- One sheet of the stack that carries the coils and flux of a ten-pole servo motor. Datum: the bore's axis, with one tooth on +x.
- The stack is 39.9 long. At 3,000 rpm its flux alternates at 250 Hz, with a peak of 0.45 mWb in each of twelve teeth.
- Outside: an aluminium housing with a seat of 74.9 JS7 shrinks on and must pass 9.54 N m.
- Inside: the rotor sweeps a diameter of 49.3.
- Each tooth takes 36 turns of wire 0.855 across, laid by a needle 1.7 wide that enters through the slot's mouth. The slot also takes a film liner 0.2 thick.
- End insulators locate by four pegs, 1.9 across, on a 70.4 circle at 0°, 90°, 180° and 270°.
- The shrinking tool clocks the stack by a key at 30°.
- 2,280,000 sheets a year.

At 250 Hz thick steel would heat up, so the sheet is 0.35 of M270-35A, phosphated against its neighbours. Over two million a year justify a progressive die.

The outside is 75, for 0.10 of interference in the housing, and the bore is 50, which leaves 0.35 round the rotor. Teeth 6.4 wide carry 0.45 mWb/(6.4 x 39.9) = 1.76 T. The yoke is 3.35 at its narrowest and takes half of that flux at 1.68 T. Wider iron would take room from the copper.

The mouths are 2.2 wide: with a liner on both sides 1.8 remains for the needle. Slot corners have a radius of 0.4. The four peg holes, 2 across, lie behind teeth, where the yoke is deepest, and so does the clocking notch in the rim, 2 wide and 0.8 deep.

CAD program (build123d, mm):

```python
"""Stator lamination."""

from math import cos, radians, sin, tan
from build123d import *

SLOTS = 12
SHEET = 0.35
STATOR_OD = 75
STATOR_BORE = 50
CLOCK_NOTCH = (2, 0.8)
TOOTH_W, TIP_BACK, YOKE_FACE, SLOT_FLOOR_W, SLOT_MOUTH, SLOT_R = 6.4, 25.6, 33.7, 11, 2.2, 0.4
PEG_HOLE, PEG_CIRCLE, PEGS = 2, 70.4, 4


def slope(angle):
    return tan(radians(angle))


def turned(point, angle):
    x, y = point
    return x * cos(radians(angle)) - y * sin(radians(angle)), x * sin(radians(angle)) + y * cos(radians(angle))


def nearest(sketch, points):
    return [sketch.vertices().sort_by_distance((x, y, 0))[0] for x, y in points]


def slot_corners():
    """The slot that follows the tooth on +x, from one side of its mouth round to the other."""
    middle = 180 / SLOTS
    mouth = lambda u: (u, u * slope(middle) - SLOT_MOUTH / 2 / cos(radians(middle)))
    half = [mouth(TIP_BACK - 3), mouth(TIP_BACK), (TIP_BACK, TOOTH_W / 2), (YOKE_FACE, TOOTH_W / 2), (YOKE_FACE, SLOT_FLOOR_W / 2)]
    return half + [turned((u, -v), 2 * middle) for u, v in half[::-1]]


def slot_outline():
    with BuildSketch() as slot:
        Polygon(*slot_corners(), align=None)
        fillet(nearest(slot, slot_corners()[1:-1]), SLOT_R)
    return slot.sketch


CLOCK_NOTCH_AT = 360 / SLOTS  # behind a tooth; the key of the tool that shrinks the stator in runs in it

slot = slot_outline()
with BuildPart() as lamination:
    with BuildSketch():
        Circle(STATOR_OD / 2)
        Circle(STATOR_BORE / 2, mode=Mode.SUBTRACT)
        with PolarLocations(0, SLOTS):
            add(slot, mode=Mode.SUBTRACT)
        with PolarLocations(PEG_CIRCLE / 2, PEGS):
            Circle(PEG_HOLE / 2, mode=Mode.SUBTRACT)
        with PolarLocations(STATOR_OD / 2, 1, CLOCK_NOTCH_AT):
            RectangleRounded(2 * CLOCK_NOTCH[1], CLOCK_NOTCH[0], SLOT_R, mode=Mode.SUBTRACT)
    extrude(amount=SHEET)

result = lamination.part
```
